The body of a prosthetic claw is two shells; this is the rear one of the left claw. Origin on the wrist's bend axis, x toward the tips, y toward the moving jaw, parting plane z = 0.

- Wrist: a 9.95 mm pin at the origin, through a tongue 16 mm thick and 19 mm in radius. This shell takes 110 N there.
- Two 4 mm lock pins slide through at 13.5 mm radius, at 115 and −65 degrees. They hold 8 N m.
- These pins are fast in the front shell and centred on the parting plane; hold their ends: 5 × 40 at (76, 57), 4 × 40 at (87.3, 62.3), 4 × 36 at (42, 6), 5 × 34 at (21, 19).
- The jaw's hub turns at (76, 57): 40 mm across, 29.4 mm thick.
- A fingertip hinges at (101, −12) on a 3.9 mm pin, its ears 30.6 mm apart. A 5.5 mm spring in the finger's end pushes it, from (89, −5.2) along x.
- Two springs, 12 mm across, pull the jaw shut from the post at (21, 19), with 47 N each when it is shut and 105 N each when it is fully open, at 50 degrees. The jaw carries a fingertip of its own; without it the jaw folds 43 degrees past shut, and the springs go slack.
- Between the shells: a cord sheave on the 4 × 36 pin, 26 mm across and 11 mm thick; a fairlead at (62, 19), its axis 25 degrees from x, with an 8 mm waist and 12 mm flanges; a toggle's neck, 27.6 × 11.6 mm, through the finger's back at x = 54.
- The wrist's collar, 27.5 mm in radius, swings in beside the tongue at full bend.
- The front shell has M3 inserts at (33, −11), (24.5, 7), (38, 40.5) and (80, −8).
- The shell must come off for new cords with hand tools, with no pin driven out.
- Wet use; 20 a year.

The shell is hollow, full of seats and needed 20 times a year, so it is sintered in PA12. Sintering holds only some 0.2 mm, so the close holes are printed 1 mm undersize, milled true to place in one setting and reamed to the sizes drawn, and the front shell's pin holes likewise. A reamer alone would follow the printed holes, and the shell would jam on its four pins.

What decides its fits is the cord change. The pins stay in the front shell, so every seat here is 0.05 mm larger than its pin and 0.5 mm deeper than it needs. Four M3 cap screws from the back hold the shell; with them, the lock pins and both fingertips out, it lifts off. The jaw's fingertip must be out before the shell is moved: the jaw then folds, and its springs, which pull 47 N each, go slack.

The wrist ear is 7.2 mm thick. It carries the lock: 8 N m on two pins at 13.5 mm is 296 N each, a mean of 10 MPa on 4 × 7.2 mm. The pins slide in 4.1 mm holes.

The inside is 15 mm deep, which leaves 0.3 mm beside the jaw's hub. The wall behind it is 8 mm thick where the two pins at the jaw need a seat, and is hollowed to 2.5 mm in the middle to save weight. Bosses reach in to support the two inner pins. The finger's end is a 10 mm radius tongue, 15 mm thick in this half, between the fingertip's ears.

The part in CadQuery (millimetres):

```python
"""Left claw back."""

import math
import cadquery as cq

PLAY = 0.3  # between printed pieces that move
SLIP = 0.05  # play of a pin in a reamed hole that it slides into
CLEAR = {3: 3.4, 4: 4.5}  # holes for M3 and M4
FAR = 120
BEND_STEP = 25
COLLAR_R = 27.5
TONGUE_R = 19
TONGUE_T = 16
PIVOT_D = 10
LOCK_R = 13.5
INDEX_D = 4.1
DISC_R, DISC_IN, DISC_OUT = 21, TONGUE_T / 2 + PLAY, 15.5
BODY_EDGE = ((13, -16, 7), (101, -21, 0), (102, -1, 0), (62.5, 11, 12), (62.5, 30, 10), (82, 39, 0), (76, 62, 0), (54, 61.5, 0), (13, 31.5, 16))
BODY_FACE = ((24, -11, 4), (101, -16.5, 0), (102, -6, 0), (57, 7.5, 16), (57, 33.5, 14), (80, 44, 0), (76, 55, 0), (60, 50.5, 0), (26, 25, 6))
BODY_ROOM = ((16, -13.5, 4), (70, -16.5, 3), (70, 5, 3), (59.5, 9, 6), (59.5, 32, 0), (70, 45, 0), (58, 60.5, 0), (16, 30, 12))
BODY_RECESS = ((31, -4, 4), (55, -10, 4), (55, 41, 4), (31, 23, 4))
BODY_SIDE, BODY_TOP, ROOM_TOP, RECESS_TOP = 17, 23, 15, 20.5
KNUCKLE, KNUCKLE_R = (76, 57), 21
FINGER_PIVOT = (101, -12)
CLAW_SCREWS = ((33, -11), (24.5, 7), (38, 40.5), (80, -8))
CORD_WINDOW = (54, 28, 12)  # middle, length, width
FAIRLEAD_AT, FAIRLEAD_ANGLE, FAIRLEAD = (62, 19), 25, (12, 8, 5, 4, 2.5, 3.5)  # flange, waist, bore; waist, inner and outer flange lengths
JAW_PIN_L, SHEAVE_PIN_L, PIN_SPARE = 40, 36, 0.5  # each seat is so much deeper than its pin needs
JAW_RANGE = 50
HUB_R = 20
JAW_BUSH = (5, 7, 5, 11, 1)  # flanged plain bearing
JAW_FOLD = 43  # without its fingertip the jaw folds so far past shut; its springs are then slack, and the claw is closed up or opened
JAW_STOP, JAW_SPRING_PIN = (25, 12.5), (289, 16)  # angle in the claw when shut, radius
SPRING_POST = (21, 19)
POST_D = 5
POST_L = 34
POST_BOSS = 10.2
SHEAVE_AT = (42, 6)
SHEAVE_HALF = 5.5
TIP_R, TIP_PIN, TIP_RANGE = 10, 4, 20
TIP_PIN_FIT = TIP_PIN - 0.1
TIP_WEB, TIP_HUB, TIP_SPRING_R = 80, 4, 6.8
TIP_SPRING_SEAT = 6
FIXED_SPRINGS = (0,)
FIXED_TONGUE = 15
JAW_SPRING = (1.8, 12, 22, 60)  # music wire, plain hooks; 47 N shut and 105 N open: 55% of its strength in the hooks, 29% in the coils
TIP_SPRING = (1, 5.5, 11, 21.5, 18)  # about 30 N as fitted, 55 N with the tip curled


def polar(angle, r, about=(0, 0)):
    return about[0] + r * math.cos(math.radians(angle)), about[1] + r * math.sin(math.radians(angle))


def outline(corners, z=0):
    """A polygon; a corner with a third number is rounded to that radius."""
    wire = cq.Wire.makePolygon([cq.Vector(x, y, z) for x, y, _ in corners], close=True)
    for x, y, r in corners:
        if r:
            corner = min(wire.Vertices(), key=lambda v: (v.Center() - cq.Vector(x, y, z)).Length)
            wire = wire.fillet2D(r, [corner])
    return wire


def raise_outline(corners, z0, z1):
    return cq.Workplane(obj=outline(corners, z0)).toPending().extrude(z1 - z0)


def cylinders(places, r, z0, z1):
    return cq.Workplane(origin=(0, 0, z0)).pushPoints(places).circle(r).extrude(z1 - z0)


LOCK_PINS = [polar(side * 90 + BEND_STEP, LOCK_R) for side in (1, -1)]  # in the claw: square to the forearm at the middle lock
PIVOT_HOLE = PIVOT_D + 0.05
JAW_STOP_AT = polar(*JAW_STOP, KNUCKLE)
CROSS_PINS = (  # place, diameter, length
    (KNUCKLE, JAW_BUSH[0], JAW_PIN_L), (JAW_STOP_AT, 4, JAW_PIN_L),
    (SHEAVE_AT, 4, SHEAVE_PIN_L), (SPRING_POST, POST_D, POST_L))


def sector(start, end, inner, outer, height, about=(0, 0)):
    middle = (start + end) / 2
    return (
        cq.Workplane()
        .moveTo(*polar(start, inner, about))
        .lineTo(*polar(start, outer, about))
        .threePointArc(polar(middle, outer, about), polar(end, outer, about))
        .lineTo(*polar(end, inner, about))
        .threePointArc(polar(middle, inner, about), polar(start, inner, about))
        .close()
        .extrude(height)
    )


def fingertip_seat(finger, pivot, tongue, springs):
    """Cuts a finger's end to a tongue, with the notch whose walls stop the fingertip."""
    x, y = pivot
    width = 2 * (TIP_R + PLAY)
    ear = cq.Workplane(origin=(x + FAR / 4, y, tongue)).slot2D(FAR / 2 + width, width).extrude(FAR)
    pockets = (
        cq.Workplane("YZ", origin=(x + TIP_SPRING_SEAT - TIP_SPRING[4], y, 0))
        .pushPoints([(TIP_SPRING_R, z) for z in springs])
        .circle(TIP_SPRING[1] / 2 + 0.4)
        .extrude(TIP_SPRING[4])
    )
    return (
        finger.cut(ear)
        .cut(sector(0, TIP_WEB + TIP_RANGE, TIP_HUB, 2 * TIP_R, FAR, pivot))
        .cut(pockets)
        .cut(cylinders([pivot], (TIP_PIN_FIT + PLAY) / 2, 0, FAR))
    )


def claw_half():
    """What the front and the back half share; it lies above the parting plane z = 0."""
    half = (
        raise_outline(BODY_EDGE, 0, BODY_SIDE)
        .union(cq.Workplane(obj=cq.Solid.makeLoft([outline(BODY_EDGE, BODY_SIDE), outline(BODY_FACE, BODY_TOP)], True)))
        .union(cylinders([KNUCKLE], KNUCKLE_R, ROOM_TOP, BODY_TOP).faces(">Z").edges().fillet(1.2))
        .union(cylinders([FINGER_PIVOT], TIP_R, 0, FIXED_TONGUE))
        .cut(raise_outline(BODY_ROOM, 0, ROOM_TOP))
        .cut(raise_outline(BODY_RECESS, ROOM_TOP, RECESS_TOP))
        .cut(cylinders([KNUCKLE], HUB_R + 0.5, 0, ROOM_TOP))
    )
    post = cq.Vector(*SPRING_POST)
    width = JAW_SPRING[1] + 1.5
    for opened in (-JAW_FOLD, 0, JAW_RANGE):
        pin = cq.Vector(*polar(JAW_SPRING_PIN[0] + opened, JAW_SPRING_PIN[1], KNUCKLE))
        middle = pin * 0.75 + post * 0.25
        plane = cq.Plane(origin=middle, xDir=pin - post, normal=(0, 0, 1))
        half = half.cut(cq.Workplane(plane).slot2D(2 * (pin - middle).Length + width, width).extrude(ROOM_TOP))

    half = (
        half.union(cylinders(CLAW_SCREWS, 4, 0, ROOM_TOP))
        .union(cylinders([SHEAVE_AT], 4, SHEAVE_HALF + PLAY, RECESS_TOP))  # the sheave runs against this boss
        .union(cylinders([SPRING_POST], POST_D / 2 + 3, POST_BOSS, ROOM_TOP))
        .union(cylinders([(0, 0)], DISC_R, DISC_IN, DISC_OUT).faces(">Z").edges().fillet(2.5))
        # Room for the tongue, and for the collar's prong at full bend
        .cut(cylinders([(0, 0)], TONGUE_R + 0.6, 0, DISC_IN))
        .cut(sector(-120, -26, TONGUE_R, COLLAR_R + 2, DISC_IN))
        .cut(cylinders([(0, 0)], PIVOT_HOLE / 2, 0, FAR))
    )
    half = fingertip_seat(half, FINGER_PIVOT, FIXED_TONGUE, FIXED_SPRINGS)
    half = half.cut(cq.Workplane("XZ", origin=(CORD_WINDOW[0], -12, 0)).slot2D(*CORD_WINDOW[1:]).extrude(20))

    flange, waist, _, length, inner, outer = FAIRLEAD
    fairlead = cq.Workplane(cq.Plane(origin=(*FAIRLEAD_AT, 0), xDir=(0, 0, -1), normal=(*polar(FAIRLEAD_ANGLE, 1), 0)))
    half = half.cut(fairlead.workplane(offset=-length).circle(waist / 2 + 0.05).extrude(2 * length))
    for way, reach in ((1, outer), (-1, inner)):
        seat = fairlead.workplane(offset=way * (length / 2 - 0.6)).circle(flange / 2 + PLAY).extrude(way * 2 * reach)
        half = half.cut(seat)
    return half.cut(cylinders([KNUCKLE], 1.25, 0, FAR))  # to push the pin out


def pin_seats(half):
    """The cross pins are pressed into the front half, and the back half slides onto them.

    For new cords only screws come out: the cord screw with its sleeve, both tip pins (the jaw then folds, and its springs go slack),
    the lock screw and the claw's four. The back half then lifts off.
    """
    for at, d, length in CROSS_PINS:
        floor = length / 2 + PIN_SPARE
        half = half.cut(cylinders([at], (d + SLIP) / 2, 0, floor))
        if at is KNUCKLE:
            point = cq.Solid.makeCone((d + SLIP) / 2, 1, 0.9, pnt=cq.Vector(*at, floor))
            half = half.cut(cq.Workplane(obj=point))  # the drill's point
    return half


def make_left_claw_back():
    return (
        pin_seats(claw_half())
        .cut(cylinders(LOCK_PINS, INDEX_D / 2, 0, FAR))
        .cut(cylinders(CLAW_SCREWS, 3, ROOM_TOP, FAR))
        .cut(cylinders(CLAW_SCREWS, CLEAR[3] / 2, 0, ROOM_TOP))
        .mirror("XY")
    )


result = make_left_claw_back()
```
